Please design the bracket that carries a fixed panel rest out from the side of a clamp arm. Datum: the arm's flat mounting face, at the plane where the rest's shims bear, at mid-height. "Back" is towards the robot frame, "out" is away from the arm.

The mounting face runs from 18 to 94 mm back and has M10 threads at 36 and 61 mm. Two 10 mm pins sit below, at 30 and 65 mm back, centres 20 mm down. A third is 83 mm back, 8 mm up; leave 3 mm before it for a replaceable shim, which your piece holds.

The rest block, 30 mm high, spans 33 to 118 mm out. It has M8 threads at 52 and 75 mm and 6 mm dowels at 41 and 88 mm. The panel pushes back on it 108 mm out: 528 N normally, 739 N at worst. At 528 N it may give 0.25 mm. 24 a year.

Stiffness picks the material. The outer leg is a cantilever about 92 mm long; at 14 x 30 mm it bends 0.1 mm under 528 N in steel and 0.29 mm in aluminium. Bending of the mounting leg adds about 0.1 mm. So it is C45, milled as one L and blackened.

The mounting leg is 75 mm long and 16 mm thick. Its weakest place is the front bolt hole: 739 N x 100 mm over 768 mm³ is 96 MPa, well within C45. The inner corner has a 3.5 mm radius.

Pins do the locating, so the bolt holes are a loose 12 mm. The underside rests on two pins, and an M6 thread in the end face holds the shim against the third. The rest's dowels slip into holes reamed to 6.05 mm, right through the leg. The last 22 mm of the outer leg is thinned to 8 mm, since little bending is left there.

The model, in CadQuery:

```python
"""Side bracket."""

import math
import cadquery as cq

COARSE = {2.5: 0.45, 5: 0.8, 6: 1.0, 8: 1.25, 10: 1.5}  # ISO 261 pitches
CORE = {5: 4.2, 6: 5.0, 8: 6.8, 10: 8.5}
CLEAR = {5: 5.5, 6: 6.6, 8: 9, 10: 11}  # ISO 273, medium
LEAD_IN = 0.5
DRILL_POINT = 140
SLIP = 0.05
DOWEL_D = 6
TUBE = 50
TUBE_Y = 85
SIDE_T = 16
SIDE_FACE = TUBE_Y - TUBE / 2 - SIDE_T
BRACKET_X, BRACKET_Z, BRACKET_H = 60, 82, 30
BRACKET_L, BRACKET_T, LEG_L, LEG_T = 75, 16, 117, 14
BRACKET_R = 3.5
LEG_REBATE_L, LEG_REBATE_T, LEG_CHAMFER = 22, 6, 3
BRACKET_BOLT_XS = (96, 121)
END_SCREW_Z = 75.5
REST_BOLT_YS = (-8, -31)
REST_DOWEL_YS = (3, -44)


def tapped_hole(d, depth):
    """A blind tapped hole with the drill's point, from the origin along -x."""
    pilot = CORE[d]
    pilot_depth = depth + 2 * COARSE[d]
    point = pilot / 2 / math.tan(math.radians(DRILL_POINT / 2))
    return (
        cq.Workplane("XY")
        .polyline([(0, 0), (0, d / 2), (-depth, d / 2), (-depth, pilot / 2),
                   (-pilot_depth, pilot / 2), (-pilot_depth - point, 0)])
        .close()
        .revolve(360, (0, 0, 0), (1, 0, 0))
    )


LEG_END_T = LEG_T - LEG_REBATE_T
BRACKET = [(0, 0), (0, -LEG_L), (LEG_END_T - LEG_CHAMFER, -LEG_L), (LEG_END_T, LEG_CHAMFER - LEG_L),
           (LEG_END_T, LEG_REBATE_L - LEG_L), (LEG_T, LEG_REBATE_L - LEG_L),
           (LEG_T, -BRACKET_T), (BRACKET_L, -BRACKET_T), (BRACKET_L, 0)]
BRACKET_BOLTS = [(0, x - BRACKET_X) for x in BRACKET_BOLT_XS]
LEG_BOLTS = [(y - SIDE_FACE, 0) for y in REST_BOLT_YS]
LEG_DOWELS = [(y - SIDE_FACE, 0) for y in REST_DOWEL_YS]
BRACKET_END = (BRACKET_L, -BRACKET_T / 2, END_SCREW_Z - BRACKET_Z)

bracket = (
    cq.Workplane("XY")
    .polyline(BRACKET)
    .close()
    .extrude(BRACKET_H / 2, both=True)
    .edges("|Z")
    .edges(cq.selectors.NearestToPointSelector((LEG_T, -BRACKET_T, 0)))
    .fillet(BRACKET_R)
)

# bolt holes down through the arm
bracket = bracket.copyWorkplane(cq.Workplane("ZX")).pushPoints(BRACKET_BOLTS).hole(12)

# bolt and dowel holes through the leg; the dowel holes get a lead-in
leg_face = cq.Workplane("YZ", origin=(LEG_T, 0, 0))
dowel_hole = DOWEL_D + SLIP
bracket = bracket.copyWorkplane(leg_face).pushPoints(LEG_BOLTS).hole(CLEAR[8])
bracket = (
    bracket.copyWorkplane(leg_face)
    .pushPoints(LEG_DOWELS)
    .cskHole(dowel_hole, dowel_hole + 2 * LEAD_IN, 90)
)

# end screw
bracket = bracket.cut(tapped_hole(6, 9).translate(BRACKET_END))

result = bracket
```
